Design the strip that joins two neighbouring contact positions in a toy's AA battery compartment. One toy uses three, so the yearly number is 300,000.

Take the point midway between the two positions as zero.
- The positions lie at x = ±7.4 mm. At each, either a cell's plus pip, 5.1 mm across, presses on the strip, or a 5 mm coil spring is soldered to it or presses on it.
- The plastic seat has two 1.8 mm pegs at x = ±1.8 mm. They are melted over the strip into heads 3 mm across and 0.6 mm high.
- The compartment allows 0.3 mm for the strip's thickness.
- Current is up to 0.62 A in normal running. Damp and traces of soap must be expected.

At 0.62 A resistance hardly matters: 14.8 mm of steel, 6 by 0.3 mm in section, has about 1 mΩ and loses less than 1 mV. Plain DC01 steel strip is therefore enough. Nickel plating keeps the contact faces from rusting and takes solder.

The blank is flat, 20.8 by 6 mm, and stamped in one outline. The width gives the 5 mm spring a 0.5 mm margin on each side. The length carries the strip 3 mm past each cell's axis, so pip and spring both land wholly on metal. The ends are rounded with 2.9 mm corners, which leaves no sharp points to catch when the strip is laid in.

Two 1.9 mm holes drop over the pegs with 0.1 mm of clearance, and two pegs keep the strip from turning. The melted heads end 3.3 mm from the middle and the pip begins at 4.85 mm, so a cell never rests on plastic.

CAD program (build123d, mm):

```python
"""Bridge contact."""

import math
from build123d import *

CELL_PITCH = 14.8
STRIP_T = 0.3
STRIP_W = 6
STAKE_OFF = 1.8
STAKE_HOLE = 1.9
BRIDGE_PLAN = [(x * (CELL_PITCH + STRIP_W) / 2, y * STRIP_W / 2, 2.9) for x, y in ((-1, -1), (1, -1), (1, 1), (-1, 1))]


def outline(corners):
    """A face from its corners (x, y, radius)."""
    points = [Vector(x, y) for x, y, _ in corners]
    ends, edges = [], []
    for k, (*_, r) in enumerate(corners):
        here = points[k]
        before, after = (points[k - 1] - here).normalized(), (points[(k + 1) % len(points)] - here).normalized()
        half = math.radians(before.get_angle(after)) / 2
        ends.append((here + before * (r / math.tan(half)), here + after * (r / math.tan(half))))
        if r:
            edges.append(Edge.make_three_point_arc(ends[k][0], here + (before + after).normalized() * (r / math.sin(half) - r), ends[k][1]))
    return Face(Wire(edges + [Edge.make_line(ends[k - 1][1], ends[k][0]) for k in range(len(ends))]))


with BuildPart() as p:
    with BuildSketch():
        add(outline(BRIDGE_PLAN))
        with Locations((-STAKE_OFF, 0), (STAKE_OFF, 0)):
            Circle(STAKE_HOLE / 2, mode=Mode.SUBTRACT)
    extrude(amount=STRIP_T)

result = p.part
```
